- Job: the flexible suction part of a robot's vacuum gripper. It seals on cartons, oily sheet and curved panels.
- Duty: 7.5 kg at -60 kPa with a factor of 4; at most -85 kPa. Shorten 15 mm, tilt 10 degrees.
- Datum: the flat underside of the plate above, 44.6 across.
- Plate: four bosses, 6.8 across and 2 high, 90 degrees apart on a 34 circle. They must stop on bare steel.
- Steel ring held inside: 60 outside, 16 bore, from 2 to 4.5 below datum. It has four screw holes under the bosses, with 5.1 mouths, and four 7.5 holes between them.
- Screws: heads 7 across and 4 high bear on the ring's underside, fitted from below. They must not touch the work.
- Air nose: 7.8 across, 10 at its root, reaching 4 below datum.
- Room: 95 across, 45 below datum.
- The screw holes are open to vacuum and need sealing from outside.
- 3,000 a year.

Holding 7.5 kg with a factor of 4 takes 294 N. A suction edge of 80 mm gives 301 N at -60 kPa.

Nitrile resists the oil. It is moulded round the ring, with a one-piece core so that no parting line crosses the lip. To come off, the 52 mm throat stretches about 45% over the core.

One fold, 85.1 across, gives the stroke. Its rim stands about 15 mm above the lip's. Walls of 4 mm in the upper cone and 3 in the return lead to a lip that thins to 2.0 at the sealing edge.

The pockets are 7 wide, so the bosses have 0.1 play each side. They run 0.4 longer inward because the ring may hold back the roof's shrinkage. A 0.5 mm bead round them is pressed flush and seals the screw holes.

Counterbores 5 deep put the heads 1 mm inside the roof. Grooves 3 x 3 mm keep air moving when work lies against it.

The part in CadQuery (millimetres):

```python
"""Bellows pad. The origin is the middle of the ring's underside: the rubber shrinks toward it."""

import math
import cadquery as cq

PAD_H = 37
COLLAR_D, COLLAR_EDGE_R, COLLAR_BLEND_R = 64, 1, 3
FOLD_D, FOLD_Z, FOLD_BAND, FOLD_EDGE_R = 85.1, 19, 3, 1.5
CONE_ANGLE = 42
WAIST_D, WAIST_Z, WAIST_BAND, WAIST_R = 58.4, 9.5, 2, 1.5
LIP_D, LIP_EDGE_Z, LIP_BAND, LIP_EDGE_R = 83, 1.1, 0.6, 0.4
BEAD_D, BEAD_R = 42.8, 0.5  # half round; seals round the screws; bead and skin are squeezed 20% under the plate
SUCTION_D, LIP_LAND, CAVITY_H, CENTRE_HOLE_D = 80, 0.4, 27.5, 8
CENTRE_MOUTH_D = 10.6  # lead-in for the air nose
CONE_WALL, RETURN_WALL = 4, 3
THROAT_D, THROAT_Z, THROAT_R = 52, 7.2, 3
CREASE_R, ROOF_R = 1.2, 2
GROOVE_CIRCLES_D, GROOVE_W, GROOVE_H = (18, 48), 3, 3  # air still flows when the work lies against the roof
SCREW_COUNT, SCREW_CIRCLE_D, SCREW_START = 4, 34, 45
COUNTERBORE_D, COUNTERBORE_H, COUNTERBORE_LEAD = 8, 5, 0.5  # the heads lie 1 inside the roof
SEAT_Z = CAVITY_H + COUNTERBORE_H
RING_D, RING_T, RING_BORE_D = 60, 2.5, 16
KEY_HOLE_D = 7.5  # between the screws and inside the bead; the rubber keys through these
POCKET_W, POCKET_LEAD = 7, 0.3
POCKET_STRETCH = 0.4  # toward the centre, so that the bosses enter however far the roof has shrunk
BOSS_H = PAD_H - SEAT_Z - RING_T


def tan(degrees):
    return math.tan(math.radians(degrees))


def pad_outside():
    """Corners (r, z, radius) of the pad's outside, from the collar down to the lip."""
    fold_top, fold_bottom = FOLD_Z + FOLD_BAND / 2, FOLD_Z - FOLD_BAND / 2
    collar_foot = fold_top + (FOLD_D - COLLAR_D) / 2 * tan(CONE_ANGLE)
    return [
        (COLLAR_D / 2, PAD_H, COLLAR_EDGE_R),
        (COLLAR_D / 2, collar_foot, COLLAR_BLEND_R),
        (FOLD_D / 2, fold_top, FOLD_EDGE_R),
        (FOLD_D / 2, fold_bottom, FOLD_EDGE_R),
        (WAIST_D / 2, WAIST_Z + WAIST_BAND / 2, WAIST_R),
        (WAIST_D / 2, WAIST_Z - WAIST_BAND / 2, WAIST_R),
        (LIP_D / 2, LIP_EDGE_Z + LIP_BAND / 2, LIP_EDGE_R),
        (LIP_D / 2, LIP_EDGE_Z - LIP_BAND / 2, LIP_EDGE_R),
        (SUCTION_D / 2 + LIP_LAND, 0, 0),
    ]


def pad_inside():
    """Corners (r, z, radius) of the suction cavity, from the lip up to the roof."""
    cone_slope = tan(CONE_ANGLE)
    return_slope = (FOLD_Z - FOLD_BAND / 2 - WAIST_Z - WAIST_BAND / 2) / ((FOLD_D - WAIST_D) / 2)
    # Heights at which the two inner cones would reach the fold's outside
    cone_z = FOLD_Z + FOLD_BAND / 2 - CONE_WALL * math.hypot(1, cone_slope)
    return_z = FOLD_Z - FOLD_BAND / 2 + RETURN_WALL * math.hypot(1, return_slope)
    crease_depth = (return_z - cone_z) / (cone_slope + return_slope)
    return [
        (SUCTION_D / 2, 0, 0),
        (THROAT_D / 2, THROAT_Z, THROAT_R),
        (THROAT_D / 2, return_z - (FOLD_D - THROAT_D) / 2 * return_slope, THROAT_R),
        (FOLD_D / 2 - crease_depth, cone_z + crease_depth * cone_slope, CREASE_R),
        (FOLD_D / 2 - (CAVITY_H - cone_z) / cone_slope, CAVITY_H, ROOF_R),
    ]


def half_section(corners):
    """A section to revolve about Z, through corners (r, z) or (r, z, radius)."""
    section = cq.Sketch().polygon([corner[:2] for corner in [*corners, corners[0]]])
    for r, z, *radius in corners:
        if any(radius):
            section = section.reset().vertices(cq.selectors.NearestToPointSelector((r, z, 0))).fillet(radius[0])
    return section.reset()


top, roof = PAD_H - SEAT_Z, CAVITY_H - SEAT_Z
wall = half_section([
    (CENTRE_MOUTH_D / 2, PAD_H), *pad_outside(), *pad_inside(),
    (CENTRE_HOLE_D / 2, CAVITY_H), (CENTRE_HOLE_D / 2, PAD_H - (CENTRE_MOUTH_D - CENTRE_HOLE_D) / 2),
])
pad = cq.Workplane("XZ", origin=(0, 0, -SEAT_Z)).placeSketch(wall).revolve(360, (0, 0, 0), (0, 1, 0))

# Pockets for the plate's bosses, and the sealing bead round them
pockets = (
    cq.Workplane("XY", origin=(0, 0, top))
    .polarArray((SCREW_CIRCLE_D - POCKET_STRETCH) / 2, SCREW_START, 360, SCREW_COUNT)
    .slot2D(POCKET_W + POCKET_STRETCH, POCKET_W)
    .extrude(-BOSS_H)
)
pad = (
    pad.cut(pockets)
    .faces(">Z").edges()
    .filter(lambda e: math.hypot(e.Center().x, e.Center().y) > CENTRE_MOUTH_D / 2)  # not the pad's own circles
    .chamfer(POCKET_LEAD)
)
pad = pad.union(cq.Workplane(obj=cq.Solid.makeTorus(BEAD_D / 2, BEAD_R, cq.Vector(0, 0, top), cq.Vector(0, 0, 1))))

# Counterbores for the screws' heads
pad = (
    pad.copyWorkplane(cq.Workplane(cq.Plane(origin=(0, 0, roof), xDir=(1, 0, 0), normal=(0, 0, -1))))
    .polarArray(SCREW_CIRCLE_D / 2, SCREW_START, 360, SCREW_COUNT)
    .cskHole(COUNTERBORE_D, COUNTERBORE_D + 2 * COUNTERBORE_LEAD, 90, depth=COUNTERBORE_H)
)

# Air grooves: two circles, and a cross between the screws
for circle_d in GROOVE_CIRCLES_D:
    pad = pad.cut(
        cq.Workplane("XY", origin=(0, 0, roof))
        .circle((circle_d + GROOVE_W) / 2)
        .circle((circle_d - GROOVE_W) / 2)
        .extrude(GROOVE_H)
    )
for size in [(max(GROOVE_CIRCLES_D), GROOVE_W), (GROOVE_W, max(GROOVE_CIRCLES_D))]:
    pad = pad.cut(cq.Workplane("XY", origin=(0, 0, roof)).rect(*size).extrude(GROOVE_H))

# Room for the ring, whose screw holes stay bare
ring_room = (
    cq.Workplane("XY")
    .circle(RING_D / 2)
    .circle(RING_BORE_D / 2)
    .polarArray(SCREW_CIRCLE_D / 2, SCREW_START - 180 / SCREW_COUNT, 360, SCREW_COUNT)
    .circle(KEY_HOLE_D / 2)
    .extrude(RING_T)
)
result = pad.cut(ring_room)
```
